A running robot the size of an insect has a thin, arched body that bends at 100 to 200 Hz. This part is the body's passive layer. It resists stretching while a piezo film above it changes length, and it springs the arch back.

Measured along the arc from the tail edge:
- The film covers 0 to 30 mm and is 15 mm wide. It is 0.018 mm thick, with a tension stiffness of 62.5 N per mm of width, and pulls with up to 0.126 N.
- A soft silicone layer, 0.03 mm thick, lies between film and part over the whole area.
- At rest the underside has a radius of 95.5 mm, hollow side down.
- A leg is bonded underneath at 23.2 to 25.2 mm and 26.2 to 28.2 mm, across the full width.
- The tail edge is the rear foot, on a smooth dry floor.
- Mass: at most 20 mg.
- The body may be trodden on.
- Needed: 100 a year.

The layer must resist stretching more than the film does, yet weigh under 20 mg. PET 0.025 mm thick gives 4900 x 0.025 = 122.5 N per mm of width, about twice the film's 62.5. It keeps 122.5 / 185 = 66 per cent of the bending moment that an unstretchable layer would give. Half the thickness would keep only half. Double the thickness would weigh 31 mg.

The outline follows the film, 30 x 15 mm, so both edges can be aligned against the same stops. It is one plain laser cut, with no holes or slots to start a tear when the body is trodden on. The square-cut tail edge serves directly as the rear foot.

The sheet is not creased or heat-formed. Vacuum holds it on a curved form, a little tighter than 95.5 mm, while the film is bonded on. That bond then keeps the arch, which spans 18 degrees.

CAD program (CadQuery, mm):

```python
"""Backing. The PET sheet is the passive layer: it keeps its length, and is the arch's return spring.
The origin is on the underside at mid-length; the tail edge lies 15 mm from it along the arc, toward -X."""

from math import cos, radians, sin
import cadquery as cq

BODY_L = 30  # along the arc, tail to head
BODY_W = 15
ARC = 18
PET_T = 0.025
ARCH_R = BODY_L / radians(ARC)
MIDDLE = BODY_L / 2


def on_arch(ahead, height):
    """The XZ point at a height over the backing's underside, so far ahead of mid-length."""
    angle = ahead / ARCH_R
    radius = ARCH_R + height
    return radius * sin(angle), radius * cos(angle) - ARCH_R


height = 0
thickness = PET_T
width = BODY_W
start = -MIDDLE
end = MIDDLE

film = (
    cq.Workplane("XZ")
    .moveTo(*on_arch(start, height))
    .threePointArc(on_arch((start + end) / 2, height), on_arch(end, height))
    .lineTo(*on_arch(end, height + thickness))
    .threePointArc(
        on_arch((start + end) / 2, height + thickness),
        on_arch(start, height + thickness),
    )
    .close()
    .extrude(width / 2, both=True)
)

result = film
```
